Six rods carry the moving platform of a picking robot, and a bevel drive in it turns the tool. Datum: the plane of the ball centres and the tool's axis, z toward the tool.

- Ball studs: three lines at 120°, 65 mm from the axis; M10, shoulders ±40 mm along each line, threads reaching 16 mm past them.
- Tool shaft: 37 mm bearing at z 33 to 40 on a 0.5 mm shim; 32 mm nut below it, to z 27; gear 51.4 mm across, from z 47; 20 x 28 x 4 seal at z 20. A cap with a 53 mm spigot closes it at z 66, with four M3 on a 59.5 mm circle.
- Pinion unit: axis from the middle of one ball line, leaning 30° to the tool's axis. 31 mm spigot, flange 45 mm wide and 37 mm deep with its middle 1.5 mm outward, flange seat 38 mm along, teeth to 69.2 mm; two M4 screws, 17 mm either side and 14 mm outward.
- A universal joint with an 18 mm hub sits at that start; its shaft leans up to 41° sideways.
- Loads: 1,440 N per rod, 3 kg tool, 9.5 N·m. Hosed, greased inside, as light as possible. 400 a year.

Two casings at 30° and six stud seats in one light, hollow piece would waste most of a billet. Investment casting in A356 gives the thin three-legged shell, and only seats, fits and threads are machined.

The upright casing is 66 mm across, with 6.5 mm of wall round the 53 mm gear room. Its bore steps down to the bearing's seat. The pinion's casing has 4 mm round its 31 mm bore, or 2.5 mm where the seats of the screw heads cut into it, and a 6 mm ear takes its two screws. Two M5 ports fill and drain the grease.

Each ball line gets a 22 mm bar with M10 threads, 22 mm deep on two of the lines. On the pinion's side a 47 mm channel cuts the bar for the universal joint. At 41° the hub reaches 21.5 mm off centre at the bar's far side, which leaves 2 mm. The bar's stumps are 16.5 mm long, just enough for the studs' 16 mm, and side cheeks brace them. Windows in the shell take out mass.

The part in FreeCAD (millimetres):

```python
"""Platform."""

import math
import FreeCAD as App
import Part
from FreeCAD import Vector

PITCH = {3: 0.5, 4: 0.7, 5: 0.8, 6: 1, 8: 1.25, 10: 1.5, 12: 1.75, 16: 1.5, 21: 1, 25: 1, 27: 1}  # from M16 up these are fine threads
X = Vector(1, 0, 0)
Z = Vector(0, 0, 1)


def threefold(points):
    return [App.Rotation(Z, 120 * k).multVec(Vector(x, y, 0)) for k in range(3) for x, y in points]


def revolved(corners):
    """A solid of revolution about z from a closed outline of (radius, z) corners."""
    points = [Vector(r, 0, z) for r, z in corners]
    return Part.Face(Part.makePolygon(points + points[:1])).revolve(Vector(0, 0, 0), Z, 360)


def seat(mouth, out, d, depth, lead=0):
    """Cutter for a hole with a flat floor, in a face that looks along `out`. `lead` is the depth of a 30 degree lead-in."""
    r = d / 2
    corners = [(0, 0), (r + lead * math.tan(math.radians(30)), 0)]
    if lead:
        corners.append((r, -lead))
    tool = revolved(corners + [(r, -depth), (0, -depth)])
    tool.Placement = App.Placement(mouth, App.Rotation(Z, out))
    return tool


def tap(mouth, out, d, depth):
    """Cutter for a blind tapped hole, in a face that looks along `out`. `depth` is the thread's."""
    r, core = d / 2, (d - PITCH[d]) / 2
    drilled = depth + 3 * PITCH[d]
    tool = revolved([(0, 0), (r, 0), (r, -depth), (core, -depth), (core, -drilled), (0, -drilled - 0.6 * core)])
    tool.Placement = App.Placement(mouth, App.Rotation(Z, out))
    return tool


ROD_SPACING = 130
PLATFORM_RADIUS = 65
BALL_STAND = 25  # from a stud's shoulder to the centre of its ball
HALF_SPACING = ROD_SPACING / 2
STUD_FACE = HALF_SPACING - BALL_STAND
GRIP = 0.01
BAR = 22
SHAFT_ANGLE = 30
BEARING_SHIM = (36.8, 33.5, 0.5)
SLANT = App.Placement(Vector(0, -PLATFORM_RADIUS, 0), App.Rotation(X, -SHAFT_ANGLE))
CASING_D = 66
CASING_Z = (20, 66)
CAP_TOP = 73
SKIRT = [(4, [(-35, -74), (35, -74), (47, -27)]), (19, [(-25, -51), (25, -51), (41, -24)]), (48, [(-15, -27), (15, -27), (27, -16)])]  # z, a third of the outline
SKIRT_ROOM = [(2, [(-27, -56), (27, -56), (40, -23)]), (15, [(-22, -46), (22, -46), (36, -21)]), (36, [(-15, -27), (15, -27), (26, -15)])]
SKIRT_FOOT, CHANNEL, CHEEKS = -6, 47, 66
CHEEK = [(-30, SKIRT_FOOT), (-72, SKIRT_FOOT), (-88, 9), (-77, 29), (-18, 60), (-18, 36), (-30, 20)]  # y, z
UNDER_BAND = [(-25, -20), (-92, -20), (-92, 9), (-84, 9), (-73, 28), (-25, 28)]
WINDOW_Y = (-73, -27)
PAD_T, EAR_T, EAR_FRONT, PINION_BORE, PINION_END = 38, 44, -20, 31, 71
PINION_CASE_R, PINION_BOSS = PINION_BORE / 2 + 4, (10, 1.2, 64)  # the round boss on the casing's front: across, proud, distance along the pinion's axis
CARTRIDGE_FLANGE, CARTRIDGE_SCREWS = (45, 37, -1.5), [(-17, -14), (17, -14)]  # wide, deep, middle
CASING_BORES = [seat(Vector(0, 0, top), Z, d, top - floor, lead) for d, top, floor, lead in (  # gear room and the seat of a 6805 bearing
    (53, CASING_Z[1], 44, 1.2), (37 - GRIP, 44, 33 - BEARING_SHIM[2], 1), (34, 44, 26, 0), (22, 44, CASING_Z[0] - 2, 0))]
WRIST_GREASE = [seat(Vector(s * CASING_D / 2, 0, z), X * s, 5, 7) for s, z in ((-1, 51), (1, 57))]  # filler and drain
TAIL_SEAL_SEAT = seat(Vector(0, 0, CASING_Z[0]), Z * -1, 28, 4, lead=0.6)
CASING_THREADS = [tap(App.Rotation(Z, 45 + 90 * i).multVec(Vector(59.5 / 2, 0, CASING_Z[1])), Z, 3, 7) for i in range(4)]
PINION_SEAT = seat(Vector(0, 0, PAD_T), Z * -1, PINION_BORE, PINION_END - PAD_T, lead=1.2)
EAR_HOLES = [seat(Vector(x, y, EAR_T), Z, 4.5, EAR_T - PAD_T) for x, y in CARTRIDGE_SCREWS]
EAR_SEATS = [seat(Vector(x, y, 76), Z, 8, 76 - EAR_T) for x, y in CARTRIDGE_SCREWS]
STUD_SEATS = [seat(Vector(s * (STUD_FACE + 2), -PLATFORM_RADIUS, 0), X * s, 24, 2) for s in (-1, 1)]
PLATFORM_STUDS = [tap(Vector(s * STUD_FACE, -PLATFORM_RADIUS, 0), X * s, 10, 22) for s in (-1, 1)]


def slanted(shape):
    return shape.transformed(SLANT.toMatrix())


def rounded(corners, radii, z=0):
    """The outline of a polygon with a radius at each corner, at height z."""
    arcs = []
    for i, (corner, radius) in enumerate(zip(corners, radii)):
        back = (corners[i - 1] - corner).normalize()
        ahead = (corners[(i + 1) % len(corners)] - corner).normalize()
        half = back.getAngle(ahead) / 2
        inward = (back + ahead).normalize()
        reach = radius / math.tan(half)
        points = (corner + back * reach, corner + inward * (radius / math.sin(half) - radius), corner + ahead * reach)
        arcs.append([p + Z * z for p in points])
    edges = []
    for arc, following in zip(arcs, arcs[1:] + arcs[:1]):
        edges += [Part.LineSegment(arc[2], following[0]).toShape(), Part.Arc(*following).toShape()]
    return Part.Wire(edges)


def rounded_box(x0, x1, y0, y1, radii, z=0):
    return rounded([Vector(x0, y0, 0), Vector(x1, y0, 0), Vector(x1, y1, 0), Vector(x0, y1, 0)], radii, z)


def skirt(rows, foot):
    """A three-legged, flared cone through its outlines, with an upright foot."""
    return Part.makeLoft([rounded(threefold(third), [6] * 9, z) for z, third in [(foot, rows[0][1]), *rows]], True, True)


def across(corners, width):
    """A prism along x from (y, z) corners."""
    points = [Vector(-width / 2, y, z) for y, z in corners]
    return Part.Face(Part.makePolygon(points + points[:1])).extrude(X * width)


def platform_room():
    return skirt(SKIRT_ROOM, -20).fuse(across(UNDER_BAND, CHANNEL))


def cartridge_outline(more=0, z=0):
    width, depth, middle = CARTRIDGE_FLANGE
    x, y = (width + more) / 2, (depth + more) / 2
    return rounded_box(-x, x, middle - y, middle + y, [5 + more / 2] * 4, z)


def platform_casting():
    r, (boss, proud, boss_z) = PINION_CASE_R, PINION_BOSS
    bar = Part.makeCylinder(BAR / 2, 2 * STUD_FACE + 2, Vector(-STUD_FACE - 1, -PLATFORM_RADIUS, 0), X)
    bars = [bar.rotated(Vector(0, 0, 0), Z, 120 * k) for k in range(3)]  # bars for the ball studs
    casting = skirt(SKIRT, SKIRT_FOOT).multiFuse([across(CHEEK, CHEEKS)] + bars).removeSplitter()
    casting = casting.cut(platform_room())

    # windows
    window = Part.Face(rounded_box(-CHANNEL / 2, CHANNEL / 2, *WINDOW_Y, [9, 9, 2, 2])).extrude(Z * 70)
    ellipse = Part.Wire(Part.Ellipse(Vector(0, -43, 0), 16, 7).toShape())
    oval = Part.Face(ellipse).extrude(Z * 70)
    for tool in (window, oval.rotated(Vector(0, 0, 0), Z, 120), oval.rotated(Vector(0, 0, 0), Z, 240)):
        casting = casting.cut(tool)

    wrist_casing = revolved([(0, CASING_Z[0] - 1), (21, CASING_Z[0] - 1), (23, 34), (CASING_D / 2, 38), (CASING_D / 2, CASING_Z[1] + 1), (0, CASING_Z[1] + 1)])
    pinion_casing = Part.makeCylinder(r, PINION_END + 3.5 - (PAD_T - 1), Vector(0, 0, PAD_T - 1))
    pinion_casing = pinion_casing.makeFillet(3.5, [e for e in pinion_casing.Edges if e.CenterOfMass.z > PINION_END])
    front_boss = Part.makeLoft([
        Part.Wire(Part.makeCircle((boss + 7) / 2, Vector(0, 2.2 - r, boss_z - 2.5), Vector(0, -1, 0))),
        Part.Wire(Part.makeCircle(boss / 2, Vector(0, -r - proud, boss_z), Vector(0, -1, 0)))], True, True)
    ears = Part.Face(rounded_box(-24, 24, EAR_FRONT, 10, [8, 8, 4, 4], PAD_T - 1)).extrude(Z * (EAR_T - PAD_T + 1.5))
    web = Part.makeBox(2 * (r - 0.1), 9.9, PINION_END - 0.5 - PAD_T, Vector(0.1 - r, 0, PAD_T))  # web to the wrist casing
    for piece in (wrist_casing, slanted(pinion_casing), slanted(front_boss), slanted(ears), slanted(web)):
        casting = casting.fuse(piece).removeSplitter()

    for d, z0, z1 in ((19, CASING_Z[0] - 2, 28), (31, 28, 46), (50, 46, CAP_TOP + 5)):
        casting = casting.cut(Part.makeCylinder(d / 2, z1 - z0, Vector(0, 0, z0)))
    return casting


cutters = [
    Part.makeCylinder((CASING_D + 1) / 2, 80 - CASING_Z[1], Vector(0, 0, CASING_Z[1])),
    Part.makeCylinder(22, CASING_Z[0] - 15, Vector(0, 0, 15)),
    slanted(Part.Face(cartridge_outline(1, PAD_T)).extrude(Z * -50)),
]
cutters += [*CASING_BORES, TAIL_SEAL_SEAT, *CASING_THREADS, *WRIST_GREASE]
cutters += [slanted(tool) for tool in [PINION_SEAT, *EAR_HOLES, *EAR_SEATS]]
for k in range(3):
    cutters += [tool.rotated(Vector(0, 0, 0), Z, 120 * k) for tool in STUD_SEATS + PLATFORM_STUDS]

part = platform_casting()
for cutter in cutters:
    part = part.cut(cutter)

result = part.removeSplitter()
Part.show(result)
```
